Roof over a robot's scanner recess, and floor for its electronics. Datum: the robot's vertical axis; y points forward; underside 302 mm above the floor.
- Rests on four pillars at (±44, 127) and (±180, 19), held by M4 screws from above.
- Is lowered over four 20 mm square posts at (±112, 55) and (±112, −95), and tied to them by M4 angles, whose holes are 12 mm from the post.
- Must clear two more such posts, at (±194, −11).
- The scanner, 50 mm square at (0, 190), must lift out upward. The recess lies before a wall through (±35, 158) and (±232, 2.5).
- Two ultrasonic sensors hang below at (±68, 178), leads going up, each on two M3 screws from above, 24 mm apart along x.
- On top, with M3: control board, holes 150 × 80 about (0, −45); router, 100 × 40 about (0, 40); a 50 mm fan blowing into the recess.
- A computer below has screws at (±45, 85) and (±45, −45), to be reached from above.
- The outer cover's inside radius is 227.3 mm. Cables rise behind y = −115, beyond x = ±145 behind y = −5, and through a grommet for a 30 mm hole at (0, 125).
- Load under 1 kg. 2,000 a year.

Everything here is a flat pattern of holes, so the roof is one laser-cut plate without bends. I choose 5052 aluminium, light and rustproof where outside air passes, and 4 mm thick so that M4 and M3 screws hold in its own threads.

The front half is round, 225.5 mm in radius, 1.8 mm short of the cover. The back shrinks to a 260 mm wide rectangle ending at y = −113, which leaves the cables their way up. The round half ends at y = 1, 2 mm before the two outer posts. Openings of 20.6 mm slip over the posts with 0.3 mm each side.

A 54 mm square opening lets the scanner out; M3 threads beside it take a hatch. Four 10 mm holes let a driver reach the computer's screws, two of them once the control board is off. The sensors' leads pass 9 mm holes, and the front cables a 30 mm hole.

Two groups of five slots, 5 mm wide, lie over the recess, one group at each side of the scanner. Each opens about 880 mm². The fan sits on one, and the other lets the air return.

CAD program (CadQuery, mm):

```python
"""Mid deck. Roofs the scanner's recess, through whose slots the fan draws air in and out, and carries control board, router and sonars."""

from math import atan2, cos, degrees, radians, sin, sqrt
import cadquery as cq

RECESS_Z = (260, 302)
RECESS_WALL = ((35, 158), (232, 2.5))
PILLARS = ((44, 127), (180, 19))
SONAR_AT = (68, 178)
SONAR_HOLES = ((12, 0), (-12, 0))
SCANNER_Y = 190
PLATE_T = 4
MID_Z, MID_R = RECESS_Z[1], 225.5
MID_TOP = MID_Z + PLATE_T
PROFILE = 20
LOWER_UPRIGHTS = ((112, 55), (112, -95))
ANGLE_HOLE = 12
SCANNER_WAY = (54, 54, 4)
HATCH_SCREW_X = 35
FRONT_WAY = (0, 125)
WAY_D = 30
COMPUTER_Y, COMPUTER_HOLES = 20, (90, 130)
ROUTER_Y, ROUTER_HOLES = 40, (100, 40)
VENT_R, VENT_HOLES, VENT_SLOTS = 187, 40, (26, 42, 46, 42, 26)
CONTROL_BOARD, CONTROL_AT = (160, 90), (0, -45)
CLEAR = {3: 3.4, 4: 4.5, 5: 5.5, 6: 6.6}  # ISO 273 clearance holes


def both(*points):
    """Each point and its mirror image across the centre plane."""
    return [(side * p[0], *p[1:]) for p in points for side in ((1, -1) if p[0] else (1,))]


def grid(dx, dy, at=(0, 0)):
    return [(at[0] + i * dx / 2, at[1] + j * dy / 2) for i in (1, -1) for j in (1, -1)]


def polar(r, bearing):
    return r * sin(radians(bearing)), -r * cos(radians(bearing))


WALL_BEARING = 180 - degrees(atan2(RECESS_WALL[0][1] - RECESS_WALL[1][1], RECESS_WALL[1][0] - RECESS_WALL[0][0]))


def level(z):
    return cq.Workplane("XY", origin=(0, 0, z))


def vent_plane(bearing):
    turn = radians(bearing)
    return cq.Workplane(cq.Plane((*polar(VENT_R, bearing), MID_TOP), (cos(turn), sin(turn), 0), (0, 0, 1)))


def board_holes(size, at=(0, 0)):
    return grid(size[0] - 10, size[1] - 10, at)


SONAR_SCREWS = both(*[(SONAR_AT[0] + x, SONAR_AT[1] + y) for x, y in SONAR_HOLES])
COMPUTER_SCREWS = grid(*COMPUTER_HOLES, (0, COMPUTER_Y))
ANGLE_SCREWS = [(x, y - (1 if y > 0 else -1) * (PROFILE / 2 + ANGLE_HOLE)) for x, y in both(*LOWER_UPRIGHTS)]
VENTS = [vent_plane(side * WALL_BEARING) for side in (1, -1)]

# half disc in front, starting 1 mm ahead of the centre, and a rectangle behind
half_width = sqrt(MID_R**2 - 1)
outline = (
    level(MID_Z)
    .moveTo(half_width, 1)
    .threePointArc((0, MID_R), (-half_width, 1))
    .close()
    .extrude(PLATE_T)
    .union(level(MID_Z).rect(260, 226).extrude(PLATE_T))
    .edges("|Z")
    .fillet(4)
)
uprights = (
    level(MID_Z)
    .pushPoints(both(*LOWER_UPRIGHTS))
    .rect(PROFILE + 0.6, PROFILE + 0.6)
    .extrude(PLATE_T)
    .edges("|Z")
    .fillet(1)
)
scanner_way = (
    level(MID_Z)
    .center(0, SCANNER_Y)
    .rect(*SCANNER_WAY[:2])
    .extrude(PLATE_T)
    .edges("|Z")
    .fillet(SCANNER_WAY[2])
)

part = (
    outline.cut(uprights)
    .cut(scanner_way)
    .copyWorkplane(level(MID_TOP))
    .pushPoints(both(*PILLARS)).hole(CLEAR[4], PLATE_T)
    .pushPoints([FRONT_WAY]).hole(WAY_D, PLATE_T)
    .pushPoints(COMPUTER_SCREWS).hole(10, PLATE_T)  # for the driver
    .pushPoints(both(SONAR_AT)).hole(9, PLATE_T)
    .pushPoints(SONAR_SCREWS).hole(CLEAR[3], PLATE_T)
    .pushPoints(board_holes(CONTROL_BOARD, CONTROL_AT) + grid(*ROUTER_HOLES, (0, ROUTER_Y)) + both((HATCH_SCREW_X, SCANNER_Y)))
    .hole(3, PLATE_T)
    .pushPoints(ANGLE_SCREWS).hole(4, PLATE_T)
    .copyWorkplane(VENTS[0])
    .pushPoints(grid(VENT_HOLES, VENT_HOLES)).hole(3, PLATE_T)
)
for vent in VENTS:
    for k, length in enumerate(VENT_SLOTS):
        part = part.cut(vent.center(0, 9 * (k - 2)).slot2D(length, 5).extrude(-PLATE_T))

result = part
```
